- 60,000 a year, three to a drive, for the middle stage of a lawn mower's planetary reducer.
- Each gear links a hardened 11-tooth sun (profile shift +0.38) to a fixed 46-tooth steel ring (no shift). Module 0.6, 20 degrees.
- It turns on a hardened steel pin of 3.5 mm, 8.65 mm off the main axis, at about 250 rpm.
- Between the carrier's face and the washer there is 10.6 mm.
- Tooth load: 76 N at the rated torque, 114 N on a blocked wheel, in both directions. About 150 hours at the rated load.
- Grease for life, and up to about 90 °C.
- It must run quietly: the mower works near houses.

Quiet running and the quantity both point to a moulded gear. At rated load the roots bear 76 / (10.3 × 0.6 × 0.32) = 38 MPa, and 58 MPa on a blocked wheel. Warm acetal is too weak for that, so the material is PA6-GF30. Its life at rated load still has to be tested.

Seventeen teeth with a shift of +0.08 fit the 8.65 mm centre distance. The width is 10.3 mm, nearly all the room, because width lowers the tooth stress directly. The roots are fully rounded, with a 0.33 mm radius, to spread the stress where the tooth bends. The teeth are thinned by 0.06 mm for backlash.

The 3.6 mm bore runs straight on the pin with 0.1 mm of play and needs no bush: 228 N on 3.5 × 10.3 mm is only 6 MPa. The body is solid from bore to root.

The part in FreeCAD (millimetres):

```python
"""Planet 2."""

import math
import FreeCAD as App
import Part
from FreeCAD import Vector

LEAD_IN = 0.3  # chamfers that guide one piece into another
MODULE = 0.6
PRESSURE_ANGLE = 20
PLASTIC_ROUNDING = 0.55  # in modules; the moulded planets' roots are fully rounded
PLASTIC_BACKLASH = 0.06
END_PLAY = 0.1
PLASTIC_PLAY = 0.1

planet = 17
planet_shift = 0.08
pin_d = 3.5  # as thin as the load allows: the planets' friction grows with it
face = 10.5  # how far the pins stand out of their carrier

planet_d = MODULE * (planet + 2 + 2 * planet_shift)
planet_w = face - 2 * END_PLAY


def polar(r, degrees):
    return Vector(r * math.cos(math.radians(degrees)), r * math.sin(math.radians(degrees)), 0)


def flank(teeth, shift, root_d, tip_d, backlash):
    """Points (radius, degrees from the tooth's middle) up an involute flank."""
    alpha = math.radians(PRESSURE_ANGLE)
    base = MODULE * teeth / 2 * math.cos(alpha)
    half = (math.pi / 2 + 2 * shift * math.tan(alpha) - backlash / MODULE) / teeth + math.tan(alpha) - alpha
    low, high = (math.sqrt(max((d / 2 / base) ** 2 - 1, 0)) for d in (root_d, tip_d))
    rolls = [low + (high - low) * k / 4 for k in (0, 1.5, 2.5, 3.3, 4)]
    return [(base * math.hypot(1, t), math.degrees(half - t + math.atan(t))) for t in rolls]


def toothed(teeth, shift, tip_d, backlash, root_rounding):
    """A gear's outline, with one tooth on the x axis. Below the base circle the flanks run straight to the rounded root."""
    root, rounding = MODULE * (teeth - 2.5 + 2 * shift) / 2, root_rounding * MODULE
    side, pitch = flank(teeth, shift, 2 * (root + rounding), tip_d, backlash), 360 / teeth
    foot, top, spread = side[0], side[-1], math.degrees(rounding / root)
    sides = []
    for way in (-1, 1):
        curve = Part.BSplineCurve()
        curve.interpolate([polar(r, way * a) for r, a in side])
        edges = [curve.toShape()]
        if foot[0] > root + rounding + 1e-6:
            edges.append(Part.LineSegment(polar(foot[0], way * foot[1]), polar(root + rounding, way * foot[1])).toShape())
        edges.append(Part.Arc(*[
            polar(root + rounding * (1 - math.sin(t)), way * (foot[1] + spread * (1 - math.cos(t))))
            for t in (0, math.pi / 4, math.pi / 2)
        ]).toShape())
        sides.append(edges)
    tip = Part.Arc(*[polar(top[0], a) for a in (-top[1], 0, top[1])]).toShape()
    gap = Part.Arc(*[polar(root, a) for a in (foot[1] + spread, pitch / 2, pitch - foot[1] - spread)]).toShape()
    tooth = sides[0][::-1] + [tip] + sides[1] + [gap]
    return Part.Face(Part.Wire([edge.rotated(Vector(0, 0, 0), Vector(0, 0, 1), k * pitch) for k in range(teeth) for edge in tooth]))


hole_d = pin_d + PLASTIC_PLAY

gear = toothed(planet, planet_shift, planet_d, PLASTIC_BACKLASH, PLASTIC_ROUNDING).extrude(Vector(0, 0, planet_w))
gear = gear.cut(Part.makeCylinder(hole_d / 2, planet_w))
gear = gear.cut(Part.makeCone(hole_d / 2 + LEAD_IN, hole_d / 2, LEAD_IN))

result = gear
Part.show(result)
```
